- Carries one Euro crate, 600 x 400 mm, beside a packer on a moving field robot.
- Datum: front face of the holder's upright back plate. The crate stands from 6 to 406 mm out, its long side along the plate.
- Two upright cheeks, inner faces 608 mm apart, reach 421 mm out. The shelf joins them and the back plate.
- Load: 300 N spread over the crate's base, with jolts from rough ground.
- The crate must not slide off forward, yet lift out by hand over the front.
- Wet produce, daily washing.
- 10 a year.

With three edges welded to the holder, only the front edge is free, and that is also where the crate could slide off. One upward bend answers both: a lip that stands 25 mm above the shelf stiffens the edge and stops the crate. It leaves 5 mm in front of the crate, and 25 mm is an easy lift.

I use 3 mm stainless 304, as paint would soon wear through under a sliding crate. Even as a plain plate that spans only from cheek to cheek, 300 N gives 37 MPa and 5 mm of sag. The lip and the welded back edge reduce both. The blank is a laser-cut rectangle, 608 mm wide, with a single bend and no tooling.

Without drains, the back plate, the cheeks and the lip would make a basin of the shelf, 25 mm deep, which could hold some 6 litres of dirty wash water when the crate is out. So the blank has two drain slots in each side edge, 12 mm wide and 20 mm deep with rounded corners, centred 25 mm from the back plate and from the start of the bend. The crate has 8 mm of play between the cheeks, so it can't cover them all as it would holes further in. They are cut with the outline, and the welds to the cheeks leave them open.

The part in CadQuery (millimetres):

```python
"""Holder shelf."""

import cadquery as cq

CRATE = (400, 600, 230)
HOLDER_HALF = CRATE[1] / 2 + 4

thickness = 3
radius = 3  # inside of the bend
length = 22  # straight part of the flange

reach = CRATE[0] + 8
bend = thickness + radius

shelf = (
    cq.Workplane("XZ")
    .lineTo(reach, 0)
    .tangentArcPoint((reach + bend, bend), relative=False)
    .lineTo(reach + bend, bend + length)
    .lineTo(reach + radius, bend + length)
    .lineTo(reach + radius, bend)
    .tangentArcPoint((reach, thickness), relative=False)
    .lineTo(0, thickness)
    .close()
    .extrude(HOLDER_HALF, both=True)
)

# drain slots, open to the side edges
slots = (
    cq.Workplane("XY", origin=(reach / 2, 0, 0))
    .rarray(reach - 2 * 25, 2 * HOLDER_HALF, 2, 2)
    .rect(12, 40)
    .extrude(thickness)
    .edges("|Z")
    .fillet(5)
)

result = shelf.cut(slots)
```
